This part carries the fixed stator of a generator's alternator on the engine and closes the engine side of its housing. With z = 0 on the engine's flange, it fits a 31.9 mm spigot 3.5 mm high and four M8 holes on a 92 mm circle at 45°. The stator has a 44 mm bore, sits from z = 22 to 53, takes four M6 x 45 screws on a 68 mm circle and needs an even 0.8 mm air gap; it reacts 11 N·m. A 158.6 mm rotor turns round it from z = 18 upward, on a 36 mm hub from z = 35. An outer cover, 176 mm across, meets this part at z = 20 with three 4.8 x 16 mm tapping screws on a 190 mm circle, the first at 90°. Cooling air must enter from the side, and seven leads must leave backward, where the engine leaves room at 170° on a 134 mm circle. We need 50,000 a year.

The air gap sets the accuracy and the air paths set the form, so I die-cast the cover in A380 and machine only the screw holes and what locates the stator. A hollow pilot, 43.9 mm across, enters the 44 mm bore. The stator can shift only 0.05 mm on it, and the cover no more on the engine's spigot, together an eighth of the gap. The pilot and the tops of the four screw posts have 0.5 mm of stock and are turned in one chucking, so the stator sits square to its centre line. The cover's own 32 mm bore can't stay as cast: at a casting tolerance of about 0.25 mm either way it may jam on the spigot or let the cover shift 0.18 mm. So it is cast with the same stock, 31 mm across at its wide end, and turned straight to 32 mm in the same chucking, through the hollow pilot.

The pilot's bore widens from 37.2 mm with the draft and clears the hub by over 1 mm. The M6 screws engage 14 mm in the posts.

The back is 4 mm thick and the rim 3 mm at its edge, which leaves over 5 mm round the rotor. Six windows in the rim, each 36 mm wide, let air in below the rotor's edge. The back has nine cored 20 mm holes; the one at 170° takes the leads in a grommet.

CAD program (CadQuery, mm):

```python
"""Inner alternator cover."""

import math
import cadquery as cq

DRAFT = 1
FLANGE_PCD = 92
CASE_R = 88
CASE_EARS = (190, 3, 90)
CASE_LOW = 20
SPIGOT_D = 32
STACK_Z = 22
SHEET = 0.5
SHEETS = 62
STATOR_PCD = 68
STATOR_BORE = 44
STACK_TOP = STACK_Z + SHEET * SHEETS
HUB_D = 36


def ring(d, count, start=0):
    return [(d / 2 * math.cos(a), d / 2 * math.sin(a)) for a in (math.radians(start + 360 * k / count) for k in range(count))]


def pad(w, h, r, at, z0, z1, draft):
    """A rectangle with rounded corners raised from z0 to z1, narrowing by the draft."""
    outline = cq.Sketch().rect(w, h).vertices().fillet(r)
    return cq.Workplane("XY", origin=(*at, z0)).placeSketch(outline).extrude(z1 - z0, taper=draft)


def turned(points):
    """An (r, z) outline turned about z."""
    return cq.Workplane("XZ").polyline(points).close().revolve(360, (0, 0, 0), (0, 1, 0))


def post(d, z0, z1, draft=0):
    """A round of diameter d at z0 that narrows toward z1 by the draft."""
    return turned([(0, z0), (d / 2, z0), (d / 2 - abs(z1 - z0) * math.tan(math.radians(draft)), z1), (0, z1)])


def posts(spots, d, z0, z1, draft=0):
    """The same post at each of the spots."""
    solid = post(d, z0, z1, draft).val()
    return cq.Workplane("XY").pushPoints(spots).eachpoint(lambda loc: solid.moved(loc))


SIDES = (-1, 1)
FLANGE_BOLTS = ring(FLANGE_PCD, 4, 45)
STATOR_BOLTS = ring(STATOR_PCD, 4)
CASE_SCREWS = ring(*CASE_EARS)
PILOT_D, PILOT_TOP, CAST_STOCK = STATOR_BORE - 0.1, STACK_TOP - 0.2, 0.5  # the stack is centred on a turned pilot
AIR_HOLES, AIR_HOLE_D = ring(134, 9, 10), 20


def inner_cover_casting():
    bore = SPIGOT_D / 2 - CAST_STOCK  # at its wide end
    cover = turned([(bore - 0.2, 0), (CASE_R + 0.5, 0), (CASE_R, CASE_LOW), (CASE_R - 3, CASE_LOW), (CASE_R - 3.6, 4), (bore, 4)])
    cover = cover.edges(cq.selectors.RadiusNthSelector(2)).fillet(2)  # inside corner of floor and wall

    # ears, and a land for the gate
    ear = pad(15, 11.5, 4, (CASE_EARS[0] / 2 - 1.8, 0), 0, CASE_LOW, 1.5)
    for k in range(CASE_EARS[1]):
        cover = cover.union(ear.rotate((0, 0, 0), (0, 0, 1), CASE_EARS[2] + 120 * k))
    cover = cover.union(pad(30, 8, 1, (0, 2 - CASE_R), 0, 4, 1))

    # air inlets
    depth = CASE_LOW - 8
    narrowing = 2 * depth * math.tan(math.radians(3))
    inlet = (
        cq.Workplane("XY", origin=(CASE_R - 2, 0, CASE_LOW))
        .rect(12, 36)
        .workplane(offset=-depth)
        .rect(12 - narrowing, 36 - narrowing)
        .loft()
    )
    for side in SIDES:
        for k in range(CASE_EARS[1]):
            cover = cover.cut(inlet.rotate((0, 0, 0), (0, 0, 1), CASE_EARS[2] + side * 35 + 120 * k))

    cover = cover.union(posts(STATOR_BOLTS, 14, 3, STACK_Z + CAST_STOCK, 2.5))
    cover = cover.cut(posts(STATOR_BOLTS, 4.6, STACK_Z + CAST_STOCK, 0, 1.5))
    cover = cover.union(post(PILOT_D + 2 * CAST_STOCK, PILOT_TOP, 3, -DRAFT).cut(post(HUB_D + 1.2, 3, PILOT_TOP, -DRAFT)))
    for spots, d in ((FLANGE_BOLTS, 9.2), (AIR_HOLES, AIR_HOLE_D)):
        cover = cover.cut(posts(spots, d, 4, 0, 3))
    return cover.cut(posts(CASE_SCREWS, 3.8, CASE_LOW, 0, 1.5))


cover = (
    inner_cover_casting()
    .cut(post(2 * CASE_R, STACK_Z, STACK_TOP).cut(post(PILOT_D, 0, STACK_TOP)))
    .cut(post(SPIGOT_D, 0, 4))  # turned in the same chucking as the pilot
    .cut(posts(STATOR_BOLTS, 5, 0, STACK_Z))
    .cut(posts(STATOR_BOLTS, 6, STACK_Z - 17, STACK_Z))
    .cut(posts(CASE_SCREWS, 4, 0, CASE_LOW))
)

result = cover
```
